Two inductive sensors tell a lifting trolley that its deck is near the end of its stroke. This part holds both beside a moving steel bridge.

Heights count from the top of the base plate, distances outward from the bridge's vertical edge.

- Bridge: 15 mm thick. Its underside is at 53 mm with the deck down and 113 mm with it up.
- Each sensor must switch 2 mm before its end of the stroke, as the bridge's lower or upper edge crosses its axis.
- Sensors: M12, 45 mm long, each with two 17 mm nuts. Range 4 mm; gap to the bridge 2 mm.
- Base plate: two M5 threads, 20 mm apart, 10 mm inside the bridge's edge. The plate ends 2 mm outside it.
- A fixed plate lies overhead at 143 mm.
- 300 a year.

The sensor axes follow from the bridge: 53 + 2 = 55 mm for the lower one and 113 + 15 − 2 = 126 mm for the upper. One upright with both holes fixes that spacing in the laser cut, where two separate brackets would each need setting.

The part is an L of 3 mm S235, 36 mm wide, with a single bend. Its foot reaches under the bridge to the two M5 threads. The upright stands 21.5 mm outside the bridge's edge, so the sensors' threaded bodies pass through it and their nuts set the 2 mm gap. It ends at 138 mm, 5 mm below the plate overhead.

The 12.5 mm holes give the M12 bodies a little play. A 10 N tug on the upper sensor's lead bends the upright by about 10 × 126³ / (3 × 210,000 × 81) = 0.4 mm, and the foot's overhang past the base plate adds 0.2 mm. That widens the gap to 2.6 mm, still within the sensor's 4 mm range.

The model, in CadQuery:

```python
"""Switch bracket.

Heights run along y, with the base plate's top at y = 114. Outward is -x, with the bridge's edge at x = -153. The width runs along z.
"""

import cadquery as cq

SIDES = (-1, 1)
CLEAR = {3: 3.4, 4: 4.5, 5: 5.5, 6: 6.6, 8: 9, 16: 17.5}
SHELL_WALL = 3
SKIRT_Z = 38
PAN_T = 5
PAN_Z = SKIRT_Z + SHELL_WALL
PAN_TOP = PAN_Z + PAN_T
TUBE_H = 40
TUBE_TOP = PAN_TOP + TUBE_H
PAD_T = 8
STROKE = 60
BASE_Z, BASE_T = TUBE_TOP + PAD_T, 20
BASE_TOP = BASE_Z + BASE_T
NUT_Z = 151
NUT_FLANGE_T = 10
NUT_PAD = (60, 68, 6)  # length, width and thickness of a rubber pad under the bridge
BRIDGE_T = 15
BRIDGE_Z = NUT_Z + NUT_FLANGE_T + NUT_PAD[2]
SWITCH_Y = -68
SWITCH_X = -176
SWITCH_D = 12
SWITCH_LEAD = 2  # the nut bridge's edge passes a switch's axis so far before the end of the stroke
SWITCH_Z = [BRIDGE_Z + SWITCH_LEAD, BRIDGE_Z + BRIDGE_T + STROKE - SWITCH_LEAD]
SWITCH_BRACKET_W, SWITCH_BRACKET_T = 36, 3
SWITCH_BRACKET_PATH = [(-130, BASE_TOP + SWITCH_BRACKET_T / 2), (SWITCH_X, BASE_TOP + SWITCH_BRACKET_T / 2), (SWITCH_X, 252)]
SWITCH_BRACKET_SCREWS = [(-143, SWITCH_Y + s * 10) for s in SIDES]


def strip(path, thickness, width):
    """Sheet along an L-shaped path in XY (its middle plane), bent at the corner with an inside radius of one thickness."""
    (end, _), (x, y), (_, top) = path
    t = thickness / 2
    bend_x, bend_y = x + 1.5 * thickness, y + 1.5 * thickness
    return (
        cq.Workplane("XY")
        .moveTo(end, y - t)
        .lineTo(bend_x, y - t)
        .tangentArcPoint((x - t, bend_y), relative=False)
        .lineTo(x - t, top)
        .lineTo(x + t, top)
        .lineTo(x + t, bend_y)
        .tangentArcPoint((bend_x, y + t), relative=False)
        .lineTo(end, y + t)
        .close()
        .extrude(width)
    )


screw_holes = (
    cq.Workplane("XZ", origin=(0, BASE_TOP - SWITCH_BRACKET_T / 2, 0))
    .pushPoints([(x, SWITCH_BRACKET_W / 2 + y - SWITCH_Y) for x, y in SWITCH_BRACKET_SCREWS])
    .circle(CLEAR[5] / 2)
    .extrude(-2 * SWITCH_BRACKET_T)
)
switch_holes = (
    cq.Workplane("YZ", origin=(SWITCH_X, 0, 0))
    .pushPoints([(z, SWITCH_BRACKET_W / 2) for z in SWITCH_Z])
    .circle((SWITCH_D + 0.5) / 2)
    .extrude(SWITCH_BRACKET_T, both=True)
)

result = (
    strip(SWITCH_BRACKET_PATH, SWITCH_BRACKET_T, SWITCH_BRACKET_W)
    .cut(screw_holes)
    .cut(switch_holes)
)
```
